In a hydraulic knee damper, a soft gas bladder makes room for oil. The part wanted here keeps the rubber from being drawn into the oil ports beside it.

Depths count from the bottom of the blind bore that holds both.

- Bore: 17.5 mm across for the first 1.5 mm, then 19 mm.
- A plug closes the bore at 32.5 mm.
- Bladder: 15.5 mm across, 32.5 mm long, free to shrink and swell.
- Ports, all in one side of the bore: 3 mm wide at 2.5 and 31.5 mm, 4 mm wide at 11.5 and 22.5 mm.
- Up to 75 ml/s passes from port to port, and the bladder must feel the oil's pressure at once.
- Pressure up to 20 bar, the same on both sides of the part; synthetic hydraulic oil, −10 to 60 °C.
- Quantity: 1,500 a year.

A thin pierced tube does this. It is turned and bored from 6061, drilled in a jig and tumbled, so that no burr can cut the rubber. Since the pressure is equal inside and out, 0.85 mm of wall is enough.

The outside is 17.4 mm. The first 1.5 mm stands in the narrow end of the bore, which centres the tube, and a small chamfer helps it find its place. Over the rest of its length a ring passage stays open: π/4 × (19² − 17.4²) = 46 mm², so 75 ml/s flows along it at 1.6 m/s on average. The oil is fastest where it turns into a 3 mm port: the 0.8 mm gap round the port's rim gives it at most π × 3 × 0.8 = 7.5 mm², so it runs at 10 m/s or more. That is about as fast as in the port itself, but a narrower gap would throttle it. The length of 32.5 mm fills the space up to the plug.

The bore of 15.7 leaves the bladder 0.1 mm all round. Eight holes of 2 mm, in two opposite rows, let the pressure in. They are smaller than any port, so the rubber has less to bulge into.

CAD program (CadQuery, mm):

```python
"""Bladder cage."""

import cadquery as cq

BLADDER_LENGTH = 32.5
CAGE_D = 17.4

cage = (
    cq.Workplane("XZ")
    .polyline([
        (15.7 / 2, 0),
        (16.8 / 2, 0),
        (CAGE_D / 2, 0.5),
        (CAGE_D / 2, BLADDER_LENGTH),
        (15.7 / 2, BLADDER_LENGTH),
    ])
    .close()
    .revolve(360, (0, 0, 0), (0, 1, 0))
)

holes = (
    cq.Workplane("YZ")
    .pushPoints([(0, z) for z in (4, 12, 20, 28)])
    .circle(2 / 2)
    .extrude(CAGE_D, both=True)
)

result = cage.cut(holes)
```
